- Keeps a timing pulley pressed against its shaft's shoulder.
- The pulley has a counterbore 23 mm across and 4.5 deep. Its floor surrounds a 16 mm bore with a keyway that reaches 10.3 mm from the axis.
- The shaft ends 0.5 mm below that floor and has an M5 thread, 12.5 deep.
- Screw: M5 × 16, countersunk at 90 degrees, head 11.2 mm across.
- Nothing may stand out of the counterbore, since a guard runs close by.
- The machine's thrust goes into the shoulder. What is left for this part is the screw's tension and the belt's sideways wander, reversing, at 200 rpm.
- Chips and coolant. 300 a year.

The washer has to bridge from the screw to the pulley without touching the shaft. The 0.5 mm gap sees to that, provided the washer stays stiff and reaches well past the 16 mm bore.

At 21 mm across it drops into the 23 mm counterbore with 1 mm all round and bears, between the chamfers, on a ring 1.7 mm wide, which the keyway interrupts.

It is 4 mm thick. The countersink takes 2.85 of that and leaves 1.15 mm of straight hole below the head. A much thinner washer would let the screw's cone reach through. The face stays 0.5 below the pulley's end, and the screw still has 11.5 mm in the thread.

It is turned from free-cutting bar, countersunk and blackened.

The model, in FreeCAD:

```python
"""End washer."""

import FreeCAD as App
import Part
from FreeCAD import Vector

EDGE = 0.5  # lead-in chamfer
CLEARANCE = {2: 2.2, 2.5: 2.7, 3: 3.4, 4: 4.5, 5: 5.5}  # holes for screws, ISO 273

END_WASHER_D = 21
END_WASHER_T = 4
M5_SINK_D = 11.2

washer = Part.makeCylinder(END_WASHER_D / 2, END_WASHER_T)
rims = [e for e in washer.Edges if isinstance(e.Curve, Part.Circle)]
washer = washer.makeChamfer(EDGE, rims)

hole = Part.makeCylinder(CLEARANCE[5] / 2, END_WASHER_T + 2, Vector(0, 0, -1))
# 90 degree countersink: as deep as its radius
sink = Part.makeCone(M5_SINK_D / 2, 0, M5_SINK_D / 2, Vector(0, 0, END_WASHER_T), Vector(0, 0, -1))

result = washer.cut(hole).cut(sink)
Part.show(result)
```
